This part hangs a fuse cutout of up to 5 kg from the level top of a crossarm bracket by two M12 bolts 36 mm apart, so that the top of its insulator leans 15 degrees out from the pole. It starts on the insulator's centre clamp, a steel band 26 mm wide with an outside radius of 21 mm, and must bring bolts and bracket clear of silicone sheds 95 mm across; for packing it is turned toward the fuse tube, whose near side is 135 mm from the insulator's axis. A hook stick pulls outward, square to the insulator, with up to 150 N about 150 mm above the clamp, in coastal weather, and 50,000 are needed a year.

The hook stick's pull bends the strap flatwise with 150 x 0.15 = 22.5 N·m. A section of 33 x 5 mm has a modulus of 138 mm³, so its free length sees 164 MPa, and the cutout's weight adds about 35 MPa by estimate. S235 carries both, with the bracket backing the strap at its holes, while a 4 mm one would reach 256 MPa from the pull alone and yield.

It is stamped from strip. The foot is cut to the clamp's 21 mm radius, so it can be welded along both sides, and strap and clamp are then hot-dip galvanised together. Zinc plating is only about 0.01 mm thick and would last a few years on the coast, where the dip's 0.05 mm or more lasts several times as long.

One 15 degree bend, 44 mm from the insulator's axis, gives the lean. The first bolt hole is 78 mm from the axis, so its edge is 24 mm outside the sheds. The second is a slot 18 mm long and 13 mm wide, which takes up 2.5 mm of error in the bolt spacing either way. The rounded tip ends 133 mm from the axis, just short of the packed tube.

The model, in FreeCAD:

```python
"""Mounting strap."""

from math import cos, radians, sin, tan
import FreeCAD as App
import Part
from FreeCAD import Vector

CENTRE_WAIST = 36
M12_HOLE = 13
CLAMP_T = 3
CLAMP_W = 26
CLAMP_R = CENTRE_WAIST / 2 + 0.03  # the clamp's bore, before zinc
MOUNT_T, MOUNT_W, MOUNT_BEND, MOUNT_ARM, MOUNT_LEAN = 5, 33, 44, 92, 15


def polar(start, length, angle):
    """The point at a distance and angle from start, in the XZ plane."""
    return start + Vector(length * cos(radians(angle)), 0, length * sin(radians(angle)))


def line(start, end):
    return Part.LineSegment(start, end).toShape()


def arc(start, middle, end):
    return Part.Arc(start, middle, end).toShape()


# section of the bent strip, at its -y side
y = -MOUNT_W / 2
outer_r = 3 * MOUNT_T
inner_r = outer_r - MOUNT_T
bend = Vector(MOUNT_T / 2, y, MOUNT_BEND)
centre = bend - Vector(outer_r, 0, outer_r * tan(radians(MOUNT_LEAN / 2)))
outer = [polar(centre, outer_r, a) for a in (0, MOUNT_LEAN / 2, MOUNT_LEAN)]
inner = [polar(centre, inner_r, a) for a in (MOUNT_LEAN, MOUNT_LEAN / 2, 0)]
outer_foot = Vector(MOUNT_T / 2, y, 0)
inner_foot = Vector(-MOUNT_T / 2, y, 0)
outer_end = polar(bend, MOUNT_ARM + 1, 90 + MOUNT_LEAN)
inner_end = polar(outer_end, MOUNT_T, 180 + MOUNT_LEAN)
section = Part.Wire([
    line(outer_foot, outer[0]),
    arc(*outer),
    line(outer[2], outer_end),
    line(outer_end, inner_end),
    line(inner_end, inner[0]),
    arc(*inner),
    line(inner[2], inner_foot),
    line(inner_foot, outer_foot),
])
strap = Part.Face(section).extrude(Vector(0, MOUNT_W, 0))

clamp = Part.makeCylinder(CLAMP_R + CLAMP_T, CLAMP_W, Vector(CLAMP_W / 2, 0, 0), Vector(-1, 0, 0))

# cutters for the arm, with z along the arm and x through it
arm = App.Placement(Vector(MOUNT_T / 2, 0, MOUNT_BEND), App.Rotation(Vector(0, 1, 0), -MOUNT_LEAN))
depth = 2 * MOUNT_T
end = Part.makeBox(2 * depth, 2 * MOUNT_W, 20, Vector(-depth, -MOUNT_W, MOUNT_ARM - 10))
end = end.cut(Part.makeCylinder(24, 2 * depth, Vector(depth, 0, MOUNT_ARM - 24), Vector(-1, 0, 0)))

# hole and slot for the crossarm's M12 bolts
r = M12_HOLE / 2
hole = Part.makeCylinder(r, 2 * depth, Vector(-depth, 0, 35), Vector(1, 0, 0))
low, high = 71 - (18 / 2 - r), 71 + (18 / 2 - r)
slot = Part.Face(Part.Wire([
    line(Vector(-depth, r, low), Vector(-depth, r, high)),
    arc(Vector(-depth, r, high), Vector(-depth, 0, high + r), Vector(-depth, -r, high)),
    line(Vector(-depth, -r, high), Vector(-depth, -r, low)),
    arc(Vector(-depth, -r, low), Vector(-depth, 0, low - r), Vector(-depth, r, low)),
])).extrude(Vector(2 * depth, 0, 0))

part = strap.cut(clamp)
for cutter in (end, hole, slot):
    part = part.cut(cutter.transformed(arm.toMatrix()))

result = part.removeSplitter()
Part.show(result)
```
